Each side of a six-wheel rover has a fixed frame of two parallel plates, 19 mm apart. They carry a swinging bogie at the front and a driven wheel at the rear. Design the plate, one shape for all four places: 12,000 a year.

Datum: bogie pivot, x rearward, z up.

- Pivot: an M3 screw at (0, 0) clamps a 6 mm spacer between the plates.
- Brackets: M3 screws at x = 31 and 89, z = 18.2 and 29.2. The platform's underside is at z = 36.2.
- Rear axle at (176, −58.3). The gearmotor runs from it up and forward at 45°. Measured along that line it has a 7.5 mm boss at 0, a 3.6 mm pip at 11.5, M3 screws at 20.3 (8.75 to each side), and solder tabs at 48.5 (5 to each side) that must stay reachable.
- Behind the pivot, a raised bogie motor comes to about 2 mm below z = 0 in the inner plate's plane.
- Rear-wheel load: 19 N upward, or 20 N sideways.

The outline follows from the three things it joins. A 35 mm deep beam runs from z = 0, just above the raised bogie motor, to z = 35, just under the platform. At the front it slopes down into a round lobe of 17.5 mm radius about the pivot. At the rear a 25 mm radius leads it into a 45° leg.

The leg is 34 mm wide, narrowing to 25 mm round the axle. It has an 8 mm hole for the boss, a 4 mm one for the pip, 3.4 mm screw holes, and a 24 × 12 mm window over the solder tabs.

I laser-cut it from 2.5 mm acrylic. The plate is flat, so turning it over gives the other hand. Upward load at the rear bracket is 19 N × 87 mm = 1,650 N mm; on about 400 mm³ that is 4 MPa, even if one plate takes it all. Sideways load is the weak direction. It relies on the gearbox tying the two plates, and needs a test.

CAD program (build123d, mm):

```python
"""Side arm. Origin on the bogie pivot, which lies level with the beam's lower edge.
The plate is drawn flat: x runs rearward, and y is the brief's z."""

from math import cos, radians, sin, tan
from build123d import *

SHEET = 2.5
M3_CLEAR = 3.4
M3_CLOSE = 3.2
TYRE_R = 32.5
MOUNT_AT = 20.3
MOUNT_PITCH = 17.5
MODULE = 0.5
THIRD_PINION = (14, 14, 17.3)
OUTPUT = (32, 14.3, 17.3)
LAYSHAFT = MODULE * (OUTPUT[0] + THIRD_PINION[0]) / 2
LEG_ANGLE, LEG_W, TIP_W, TIP_END, TIP_R = 45, 34, 25, 11.5, 4
STEP_FROM, STEP_TO, STEP_R = 14, 20.5, 3
SHAFT_HOLE, PIP_HOLE = 8, 4
WINDOW_FROM, WINDOW_TO, WINDOW_W = 29, 53, 12
CORNER_R = 0.5  # in the window and the two inner corners under the beam
BOGIE_LEG, PIVOT_X, REAR_X = 82.5, -58, 118
BEAM_H, LOBE_ANGLE, KNEE_R = 35, 40, 25
PIVOT_Z = TYRE_R + BOGIE_LEG * sin(radians(LEG_ANGLE))
BRACKET_X = (-27, 31)  # two brackets for each of the four arm plates
BRACKET_DROPS = (7, 18)  # side screws below the deck
DECK_GAP = 1.2


def along(origin, angle, x, y=0):
    """The point x along and y to the left of a line that leaves origin at angle."""
    c, s = cos(radians(angle)), sin(radians(angle))
    return origin[0] + x * c - y * s, origin[1] + x * s + y * c


REAR_LEG = ((REAR_X - PIVOT_X, TYRE_R - PIVOT_Z), 180 - LEG_ANGLE)
ARM_HOLES = [(x - PIVOT_X, BEAM_H + DECK_GAP - drop) for x in BRACKET_X for drop in BRACKET_DROPS]


def leg_tip(axle, angle):
    """Corners round the stepped end of a leg, anticlockwise, each with its radius."""
    half = [(STEP_TO, LEG_W / 2, STEP_R), (STEP_FROM, TIP_W / 2, STEP_R), (-TIP_END, TIP_W / 2, TIP_R)]
    return [(along(axle, angle, x, y), r) for x, y, r in half + [(x, -y, r) for x, y, r in reversed(half)]]


def rounded_outline(corners):
    """A face through corners (point, radius)."""
    with BuildSketch() as outline:
        Polygon(*[point for point, _ in corners], align=None)
        for point, radius in corners:
            if radius:
                fillet(outline.vertices().sort_by_distance((*point, 0))[0], radius)
    return outline.sketch


def motor_openings():
    """What a leg needs for its gearmotor: shaft hole, locating hole, two screw holes and the window over the tabs."""
    with BuildSketch() as openings:
        Circle(SHAFT_HOLE / 2)
        with Locations((LAYSHAFT, 0)):
            Circle(PIP_HOLE / 2)
        with Locations((MOUNT_AT, MOUNT_PITCH / 2), (MOUNT_AT, -MOUNT_PITCH / 2)):
            Circle(M3_CLEAR / 2)
        with Locations(((WINDOW_FROM + WINDOW_TO) / 2, 0)):
            RectangleRounded(WINDOW_TO - WINDOW_FROM, WINDOW_W, CORNER_R)
    return openings.sketch


axle, angle = REAR_LEG
lobe_r, lobe, leg = BEAM_H / 2, radians(LOBE_ANGLE), radians(LEG_ANGLE)
leg_x = lambda z, edge: axle[0] - (z - axle[1]) / tan(leg) + edge * LEG_W / 2 / sin(leg)
lobe_x = lambda z, edge: z / tan(lobe) + edge * lobe_r / sin(lobe)
outline = rounded_outline([
    *leg_tip(axle, angle),
    ((leg_x(BEAM_H, 1), BEAM_H), KNEE_R), ((lobe_x(BEAM_H, -1), BEAM_H), KNEE_R),
    (along((0, 0), LOBE_ANGLE, 0, lobe_r), 0), (along((0, 0), LOBE_ANGLE, 0, -lobe_r), 0),
    ((lobe_x(0, 1), 0), CORNER_R), ((leg_x(0, -1), 0), CORNER_R)])
openings = motor_openings()
with BuildPart() as arm:
    with BuildSketch():
        add(outline)
        Circle(lobe_r)
        Circle(M3_CLOSE / 2, mode=Mode.SUBTRACT)
        with Locations(*ARM_HOLES):
            Circle(M3_CLEAR / 2, mode=Mode.SUBTRACT)
        with Locations(Location(axle, angle)):
            add(openings, mode=Mode.SUBTRACT)
    extrude(amount=SHEET)

result = arm.part
```
